- Carries liquid from a bottle's outlet through a turning plug and down into a receiver.
- Datum: the outlet's horizontal axis and its mouth.
- Outlet socket: 29.2 mm at the mouth, tapering 1:10 over 32 mm inward.
- A 1.5 mm wire arch, 24.6 mm inside, grips the part 8 mm outside the mouth and pushes it inward with about 11 N. It needs a definite place.
- Plug: vertical, 1:10, widening upward, 19.46 mm across at the flow axis, ground from 20.2 mm below it to 22.4 mm above. It has a 6 mm cross bore and runs on 0.02 mm of grease a side.
- A 22 mm washer presses up with 10 to 38 N, its top face 19 mm below the axis.
- The bench is 33.5 mm below the axis; keep 5 mm clear.
- A hand may press down for a moment with 30 N on the outer end, 50 N where the spout starts to bend, or 100 N on the plug.
- Steam at 121 °C; no metal or rubber in the liquid.
- 2,000 a year.

Three hollow branches meet here, which no simple mould releases, so the part is lathe-worked from borosilicate tube. The barrel is tooled, cone and spout are fused on, the spout is bent, and the tapers are ground after annealing.

- **Barrel:** its seat runs from 21.7 to 17.6 mm over 41 mm. The plug's ground face stands out at both ends, so it wears no step. The lower end is ground flat for the washer.
- **Ports:** 6 mm to match the plug, widening to 8 mm in the arms.
- **Arms:** 13 mm tube with 2.5 mm walls. At the waist, 30 N on the spout's tip gives 30 × 68.5 / 185 = 11 MPa, 50 N at the start of its bend 50 × 49 / 185 = 13 MPa, and 100 N on the plug 100 × 18 / 185 = 10 MPa, all acceptable for moments only.
- **Spout:** bent at 19.5 mm, 1.5 tube diameters. It ends 28 mm below the axis, 5.5 mm above the bench.
- **Clip's place:** a 25 mm groove against a 1.5 mm shoulder. The bulge behind slopes toward it, to help a misplaced wire slide in.

CAD program (CadQuery, mm):

```python
"""Stopcock body.

Origin: where the flow axis crosses the barrel's axis, 48 mm outside the outlet's mouth. X points away from the bottle, Z up.
OUTLET_X (the mouth) and COCK_X (the barrel) are measured from the bottle's axis.
"""

import cadquery as cq

TAPER = 0.1  # ISO 383: 1 in 10 on the diameter; the cone sits home in the outlet's socket
RELIEF = 0.5  # past their ground length the outlet's socket and cone step back, so that they wear no ridge
LEAD = 0.5  # chamfer at the mouth of each seat
OUTLET_X = 148
JOINT_D, JOINT_L = 29.2, 32  # NS 29/32 socket and cone
COCK_X = 196
REACH = COCK_X - OUTLET_X
TUBE_R, TUBE_L, WAIST_L = 13, 19, 29
RIDGE_R, RIDGE_L = 15.25, 4  # the cone's bulge slopes from a ridge to its shoulder, and sheds a clip that is set on askew
SHOULDER_H, CLIP_SEAT_R = 1.5, 12.5  # a shallow groove at the shoulder places the clip's arch
ARM_R, ARM_ROOT, ARM_SEAL_R = 6.5, 6, 3
COCK_WALL, BARREL_WALL = 2.5, 2.8
ARM_BORE_R = ARM_R - COCK_WALL
BARREL_TOP, BARREL_END = 22, -19
TOP_BEAD_R, END_BEAD_R, RIM_H = 16.5, 12.5, 5
SPOUT_X, SPOUT_DROP, SPOUT_BEND, TIP_R = 50.5, 28, 19.5, 0.5
KEY_D, BORE = 19.5, 6  # the barrel's 1 in 10 seat at its ports
PORT_START, PORT_END = 12, 15  # each port widens into its arm
PORT = [(0, ARM_ROOT - 1), (BORE / 2, ARM_ROOT - 1), (BORE / 2, PORT_START, 4), (ARM_BORE_R, PORT_END, 4)]
WIRE = 1.5
ARCH_X = 8


def taper_r(d, z):
    """Radius of a ground cone or socket at z from where it measures d; it widens with z."""
    return (d + TAPER * z) / 2


def mouth(r, z, stock=0):
    """The end of a bore's profile: a chamfered mouth of radius r at z."""
    return [(r - TAPER * LEAD / 2 - stock, z - LEAD - stock), (r + LEAD + 1, z + 1), (0, z + 1)]


def turned(profile, axis=(0, 0, 1)):
    """A half section through (r, z) or (r, z, corner radius), revolved about the axis that z runs along."""
    points = [point[:2] for point in profile]
    section = cq.Sketch().polygon([*points, points[0]])
    for r, z, radius in (point for point in profile if len(point) == 3):
        section = section.vertices(cq.selectors.NearestToPointSelector((r, z, 0))).fillet(radius).reset()
    plane = cq.Plane(origin=(0, 0, 0), xDir=(0, 1, 0), normal=cq.Vector(0, 1, 0).cross(cq.Vector(*axis)))
    return cq.Workplane(plane).placeSketch(section).revolve(360, (0, 0, 0), (0, 1, 0))


def barrel_profiles(stock=0):
    """Outside and plug seat of the barrel; its small end is ground flat, for the washer."""
    top, end, face, end_r = BARREL_TOP - RIM_H, BARREL_END + RIM_H, BARREL_END - stock, taper_r(KEY_D, BARREL_END)
    outer = [(0, face), (END_BEAD_R, face, 1.2), (END_BEAD_R, end - 1.5, 2),
             (taper_r(KEY_D, end) + BARREL_WALL, end, 2), (taper_r(KEY_D, top) + BARREL_WALL, top - 1.5, 2),
             (TOP_BEAD_R, top + 1, 2.2), (TOP_BEAD_R, BARREL_TOP, 2.2), (0, BARREL_TOP)]
    seat = [(0, BARREL_END - 1), (end_r + LEAD + 1, BARREL_END - 1), (end_r + TAPER * LEAD / 2 - stock, BARREL_END + LEAD + stock),
            *mouth(taper_r(KEY_D, BARREL_TOP), BARREL_TOP, stock)]
    return outer, seat


def inlet_profiles(stock=0):
    """Outside and bore of the inlet cone, from the barrel's axis toward the bottle."""
    waist, tube, arch, tip = REACH - WAIST_L, REACH - TUBE_L, REACH - ARCH_X, REACH + JOINT_L
    shoulder, bore_r = arch + WIRE / 2, CLIP_SEAT_R - COCK_WALL
    outer = [(0, ARM_ROOT), (ARM_R, ARM_ROOT), (ARM_R, waist - 1, 4), (TUBE_R, tube, 8), (TUBE_R, arch - 3, 3),
             (CLIP_SEAT_R, arch - 0.5, 2), (CLIP_SEAT_R, shoulder, 0.7), (CLIP_SEAT_R + SHOULDER_H, shoulder + 0.2, 0.6),
             (RIDGE_R, REACH - RIDGE_L, 1.5), (JOINT_D / 2 - RELIEF, REACH - 1.5, 1), (JOINT_D / 2 + stock, REACH),
             (taper_r(JOINT_D, -JOINT_L) + stock, tip, 0.5), (0, tip)]
    bore = [*PORT, (ARM_BORE_R, waist, 4), (bore_r, tube + 1, 6), *mouth(bore_r, tip)]
    return outer, bore


def spout_path(start):
    return (
        cq.Workplane("XZ")
        .moveTo(start, 0)
        .lineTo(SPOUT_X - SPOUT_BEND, 0)
        .tangentArcPoint((SPOUT_BEND, -SPOUT_BEND))
        .lineTo(SPOUT_X, -SPOUT_DROP)
        .wire()
        .val()
    )


barrel, seat = barrel_profiles()
inlet, bore = inlet_profiles()
past_port = PORT_END + 1
spout = cq.Workplane("YZ", origin=(ARM_ROOT, 0, 0)).circle(ARM_R).sweep(spout_path(ARM_ROOT))
spout_bore = cq.Workplane("YZ", origin=(past_port, 0, 0)).circle(ARM_BORE_R).sweep(spout_path(past_port))

body = (
    turned(barrel)
    .union(turned(inlet, (-1, 0, 0)))
    .union(spout)
    .edges("%BSPLINE")
    .fillet(ARM_SEAL_R)  # where the arms are fused on
    .cut(turned(seat))
    .cut(turned(bore, (-1, 0, 0)))
    .cut(turned([*PORT, (ARM_BORE_R, past_port), (0, past_port)], (1, 0, 0)))
    .cut(spout_bore)
    .edges("<Z")
    .fillet(TIP_R)  # fire-polished tip
)

result = body
```
